A round robot vacuum cleaner feels furniture with this shell round its front half, which goes back 4 mm to the chassis; radii r are from the body's centre, heights z from the floor. The chassis wall has r 152.4 mm and steps in to r 143 below z 21.5; above, it runs between a slideway (r 141.2 to 142.8, z 73.6) and a panel (r 141, underside z 76), while sprung levers push it forward at x ±50 with 2 N each. It carries a dark window (r 157.9 inside, z 30 to 58) over a rubber strip down to z 26.4, five infrared emitter-receiver boards at 0, ±30 and ±56 degrees look out through it at z 38 to 50, and from below comes a retainer, top face z 16.2, with 2.2 x 6.5 mm screws at r 154.4 and ±15.5, ±47 and ±82 degrees, their heads seated at z 15; the chassis' step has recesses 1 mm deep for their points; 100,000 a year.

Travel sets the inside: 152.4 + 4 gives r 156.4. With r 159.8 outside, the wall is 3.4 mm of moulded ABS, which takes knocks and holds tapping screws.

The mould opens fore and aft. The eye openings therefore run straight along that direction, whatever angle their board has. Each board gets two, from 1 to 4.5 degrees either side of its middle. The bar between them covers the spot where the window would mirror the emitter into the receiver.

A recess to r 157.9 takes the window flush, with the strip below it, and leaves 1.5 mm of wall behind them. At the top the shell turns in to a thin lip that reaches r 136.5 and slides between slideway and panel. At the bottom a foot turns in to r 151.9 and passes under the chassis' step. It is over 4 mm thick at the screws, with 1.7 mm pilot holes. The screws' points come 0.9 mm through it, to z 21.5, and run into the step's recesses when the shell goes back.

The model, in FreeCAD:

```python
"""Bumper."""

import math
import FreeCAD as App
import Part
from FreeCAD import Vector

SMALL_PILOT = 1.7
TOP = 78
PARTING = 21.5  # the chassis is widest here

BUMPER_END = -4
BUMPER_IN = 156.4
BUMPER_FOOT = 16.2
BUMPER_COVE = 1
BUMPER = [(159.8, BUMPER_FOOT), (159.6, 69.5), [(155.8, 74.7), (150.2, 77.8)], (148, 77.7), (145.8, 75.7), (136.5, 75.5), (136.5, 74), (152.5, 73.4),
          (BUMPER_IN, 70), (BUMPER_IN, 21.3), (151.9, 19.8), (151.9, BUMPER_FOOT)]
WINDOW_R, WINDOW_Z, WINDOW_END = (157.9, 159.7), (30, 58), -22
STRIP_Z = 26.4
RETAINER_ANGLES = (-82, -47, -15.5, 15.5, 47, 82)
RETAINER_SCREW_R = 154.4
EYE_ANGLES = (-56, -30, 0, 30, 56)
EYE_Z = (36, 52)
EYE_SPREAD = (1, 4.5)  # degrees to either side that the bumper is open


def ahead(r, angle):
    """The point at radius r, so many degrees from straight ahead toward +x."""
    a = math.radians(angle - 90)
    return r * math.cos(a), r * math.sin(a)


def rounded(before, corner, after, r):
    """The corner as an arc of radius r: its start, then [through, to]."""
    b = Vector(*corner, 0)
    u = (Vector(*before, 0) - b).normalize()
    v = (Vector(*after, 0) - b).normalize()
    half = u.getAngle(v) / 2
    inward = (u + v).normalize()
    start = b + u * (r / math.tan(half))
    through = b + inward * (r / math.sin(half) - r)
    end = b + v * (r / math.tan(half))
    return [(start.x, start.y), [(through.x, through.y), (end.x, end.y)]]


def outline(points):
    """A closed outline of lines and [through, to] arcs, in x and z."""
    edges = []
    last = Vector(points[0][0], 0, points[0][1])
    for p in [*points[1:], points[0]]:
        if isinstance(p, list):
            through, to = [Vector(x, 0, z) for x, z in p]
            edges.append(Part.Arc(last, through, to).toShape())
        else:
            to = Vector(p[0], 0, p[1])
            edges.append(Part.LineSegment(last, to).toShape())
        last = to
    return Part.Face(Part.Wire(edges))


def half_ring(section, end):
    ring = outline(section).revolve(Vector(0, 0, 0), Vector(0, 0, 1), 360)
    return ring.cut(Part.makeBox(400, 200 - end, TOP + 1, Vector(-200, end, 0)))


def eye_openings():
    """Two for each board: the bar between them hides the spot where the window would mirror the emitter into the receiver."""
    r = (BUMPER_IN + WINDOW_R[0]) / 2
    openings = []
    for a in EYE_ANGLES:
        for way in (1, -1):
            x0, x1 = sorted(ahead(r, a + way * spread)[0] for spread in EYE_SPREAD)
            box = Part.makeBox(x1 - x0, 110, EYE_Z[1] - EYE_Z[0] - 4, Vector(x0, -170, EYE_Z[0] + 2))
            openings.append(box.makeFillet(1.5, [e for e in box.Edges if e.BoundBox.YLength > 100]))
    return openings


def make_bumper():
    section = (BUMPER[:8] + rounded(*BUMPER[7:10], BUMPER_COVE)
               + rounded(*BUMPER[8:11], BUMPER_COVE) + BUMPER[10:])
    bumper = half_ring(section, BUMPER_END)
    bumper = bumper.cut(half_ring([(WINDOW_R[0], STRIP_Z), (165, STRIP_Z - 0.6), (165, WINDOW_Z[1] + 0.6), (WINDOW_R[0], WINDOW_Z[1])], WINDOW_END))

    # draft under the lip, toward its ends
    wedge = Part.Face(Part.makePolygon([Vector(-160, y, z) for y, z in [(-90, 73.37), (0, 74.3), (0, 73), (-90, 73), (-90, 73.37)]]))
    wedge = wedge.extrude(Vector(320, 0, 0))
    bumper = bumper.cut(wedge.common(Part.makeCylinder(BUMPER[7][0], TOP - 73, Vector(0, 0, 73))))

    for opening in eye_openings():
        bumper = bumper.cut(opening)
    for a in RETAINER_ANGLES:
        x, y = ahead(RETAINER_SCREW_R, a)
        bumper = bumper.cut(Part.makeCylinder(SMALL_PILOT / 2, PARTING - BUMPER_FOOT, Vector(x, y, BUMPER_FOOT)))
    return bumper.removeSplitter()


result = make_bumper()
Part.show(result)
```
